This is the emergency stop on top of a robot mower: a palm or a foot hits it anywhere, and it must trip a switch. It may spring back after that, as the electronics keep all three motors off until someone pushes the menu dial. Worst push is 60 N, at the rim too. Sun, rain and grass dust.

Take z from the floor of its round well, on the well's axis. The well is 61.8 mm across at the floor and about 62.2 at its edge, which slopes from 8.2 mm up at the front to 5.5 at the rear. A greased guide sleeve stands in the middle, 14 mm outside, top at z 11, lower end at z −5.3; its bore tapers from 8.38 at the top to 8.1. A return spring, 26 mm outside, stands on the floor and is 17.2 mm high when fitted. A rubber boot with a 13.2 mm bore must seal the guide to the button. The switch plunger is 7.2 mm off the axis with its top at z −7.8; it opens after 0.8 mm and ends at 2.1. Stroke 3 mm, height up to z 25. 30,000 a year.

A push at the rim must not jam the stem. With friction of 0.2, a 28 mm lever and a 16.3 mm guide, 2 × 0.2 × 28 / 16.3 = 0.69. That is below 1, so it slides.

The button is a 60 mm cap with a long stem, injection moulded in red ASA for sunlight. The stem tapers by half a degree like the bore and keeps at least 0.2 mm of play over the whole stroke. A ring under the cap, 14.1 mm across, holds the boot's cuff and lands on the guide after 3 mm. The skirt still has 1 mm left there, so the guide takes the 60 N. At the rim that bends the stem with about 1,270 N mm, or 25 MPa.

A screw in the stem's end holds a 20 mm washer, which keeps the button in and reaches over the plunger. It starts 1.3 mm above it, so the switch opens at 2.1 mm of stroke. Ribs on top give grip.

Left free, the return spring can creep about 1 mm sideways, and then rubs the boot. So a second, wider ring under the cap, 26.6 mm inside and 1.5 mm deep, holds its top end to 0.3 mm each way. The spring's foot needs the same from the well: its designer is asked for three short ribs on the floor, 1.5 mm high and on the same circle, with gaps that let rain out. Without them the foot can still creep.

CAD program (CadQuery, mm):

```python
"""Stop button. Here z counts from the ground: the well's floor, z 0 in the brief, is at 208."""

import math
import cadquery as cq

STOP_R = 30
STOP_TOP = 227.2
PILOT = {2.2: 1.7, 2.9: 2.3, 3.5: 2.8}
STOP_TRAVEL, STOP_FLOOR, STOP_STEM_Z, STOP_GUIDE_TOP, STOP_GUIDE_D = 3, 208, 202.7, 219, 14
STOP_CEILING = STOP_TOP - 2
STOP_SKIRT_Z = STOP_FLOOR + STOP_TRAVEL + 1
STOP_SPRING_D = 26


def tan(degrees):
    return math.tan(math.radians(degrees))


def turned(profile):
    """A profile (r, z) revolved about the upright axis."""
    return cq.Workplane("XZ").polyline(profile).close().revolve(360, (0, 0, 0), (0, 1, 0))


def peg(d, start, end, draft):
    """A round pin of diameter d at start, which narrows toward end by the draft."""
    tip = d / 2 - abs(end - start) * tan(draft)
    return turned([(0, start), (d / 2, start), (tip, end), (0, end)])


foot, ring, seat = STOP_GUIDE_TOP + STOP_TRAVEL, STOP_GUIDE_D / 2, STOP_SPRING_D / 2 + 0.3

button = turned([
    (0, STOP_TOP + 0.8),
    (STOP_R - 0.7, STOP_TOP - 0.3),
    (STOP_R + 0.2, STOP_SKIRT_Z),
    (STOP_R - 2, STOP_SKIRT_Z),
    (STOP_R - 2.8, STOP_TOP - 2.6),
    (14, STOP_CEILING),
    (0, STOP_CEILING),
])
button = button.edges("%CIRCLE").edges(cq.selectors.RadiusNthSelector(3)).fillet(2.2)  # outer rim
button = button.edges("%CIRCLE").edges(cq.selectors.RadiusNthSelector(1)).fillet(1)  # inner corner under the rim

button = button.union(peg(8.24, STOP_CEILING + 0.5, STOP_STEM_Z, 0.5))

# it bottoms on the guide, so a push at the rim works too
button = button.union(turned([
    (ring - 1.5, STOP_CEILING + 0.5),
    (ring + 0.05, STOP_CEILING + 0.5),
    (ring - 0.05, foot),
    (ring - 1.4, foot),
]))

# it centres the return spring's top end; the foot still needs three ribs on the well's floor
button = button.union(turned([
    (seat, STOP_CEILING + 0.5),
    (seat + 1.1, STOP_CEILING + 0.5),
    (seat + 1, STOP_CEILING - 1.5),
    (seat + 0.05, STOP_CEILING - 1.5),
]))

# the cored hole that a screw for plastics cuts its thread in
button = button.cut(peg(PILOT[3.5], STOP_STEM_Z, STOP_TOP - 3, 0.5))

# grip ribs
for x in range(-20, 21, 5):
    w = math.sqrt(24 ** 2 - x * x)
    rib = (
        cq.Workplane("XY", origin=(x, 0, STOP_TOP - 0.6))
        .placeSketch(cq.Sketch().rect(1.8, 2 * w).vertices().fillet(0.8))
        .extrude(1.8, taper=10)
    )
    button = button.union(rib)

result = button
```
